Each clamp that holds a wheelchair's push handle is closed by a sprung pin, and this part houses pin and spring. Datum: the clamp arm's inner face, counting outward. The arm is 6 mm thick with a 19.2 mm hole.

The pin's 12 mm nose reaches 42 mm inward when shut, and must draw back 40 mm by hand. Behind it come a 14 mm piston from 0 to 15 mm, a 10 mm step to 33 mm, and an 8 mm stem. The stem ends in a ball knob whose face is at 78 mm; that face should stop the pin when shut, and the step when drawn. The spring is 13 mm across and fills 15 to 73 mm when shut.

A handle presses across the nose with 640 N, up to 22 mm inside the arm. Rain gets in. Two per machine, 600 a year.

Piston, spring and knob stand in line, so the housing is a turned sleeve with a floor at its outer end. The bore is 14.25 mm, a sliding fit for the piston, and 75 mm deep. The remaining 5 mm floor has an 8.2 mm hole: the stem passes, the spring rests on it, and the 10 mm step stops against it after 40 mm. Outside, the knob's face lands on the same floor.

The body is 22 mm across and 72 mm long. A 19 mm spigot, 8 mm long, locates it in the arm and stands 2 mm through, so that the drawn pin ends flush with it.

The handle's 640 N tips the piston with 14 N m. The stem has only 0.2 mm of play in the floor's hole and touches there before the piston's rear end meets the bore, so the lever is about 78 mm. That puts about 0.18 kN on the floor's hole and 0.82 kN on the bore's mouth, where the spigot has 2.4 mm of wall inside the arm's hole. S235 is enough there, and it welds easily to the arm. But it rusts, and left bare, the bore would rust in the rain until the pin sticks half shut. So the outside is painted after welding, with the bore and the floor's hole plugged: 0.1 mm of paint on the hole's wall would take all of the stem's 0.2 mm of play. Bore, hole and spring get a coat of waterproof grease before the pin goes in. Use and rain wear it away, so the user's manual asks for fresh grease once a year: with the pin drawn, it goes into the gap round the nose and onto the bare stem, and the pin's stroke spreads it.

The model, in build123d:

```python
"""Pin barrel. z points outward from the arm's outer face, which lies 6 mm outward of the datum, the arm's inner face."""

from functools import cache
from build123d import *

UP = (Align.CENTER, Align.CENTER, Align.MIN)
DOWN = (Align.CENTER, Align.CENTER, Align.MAX)
LEAD_IN = 0.5
PLUNGER_BORE = 14.25
STEM_BORE = 8.2
ARM_T = 6
BARREL_D = 22
BARREL_L = 72
BARREL_SPIGOT = (19, ARM_T + 2)
BARREL_FLOOR = 5


def rims(part, d):
    """The round edges of that diameter."""
    return part.edges().filter_by(GeomType.CIRCLE).filter_by(lambda e: abs(e.radius - d / 2) < 0.005)


def ends(part, d):
    """The first and the last round edge of that diameter along z."""
    found = rims(part, d).sort_by(Axis.Z)
    return [found[0], found[-1]]


@cache
def make_pin_barrel():
    spigot_d, spigot = BARREL_SPIGOT
    with BuildPart() as barrel:
        Cylinder(BARREL_D / 2, BARREL_L, align=UP)
        Cylinder(spigot_d / 2, spigot, align=DOWN)
        chamfer([ends(barrel, BARREL_D)[1], ends(barrel, spigot_d)[0]], LEAD_IN)
        with Locations(Pos(0, 0, -spigot) * Rot(180, 0, 0)):  # plugged while the outside is painted, then greased
            CounterBoreHole(STEM_BORE / 2, PLUNGER_BORE / 2, spigot + BARREL_L - BARREL_FLOOR)
    return barrel.part


result = make_pin_barrel()
```
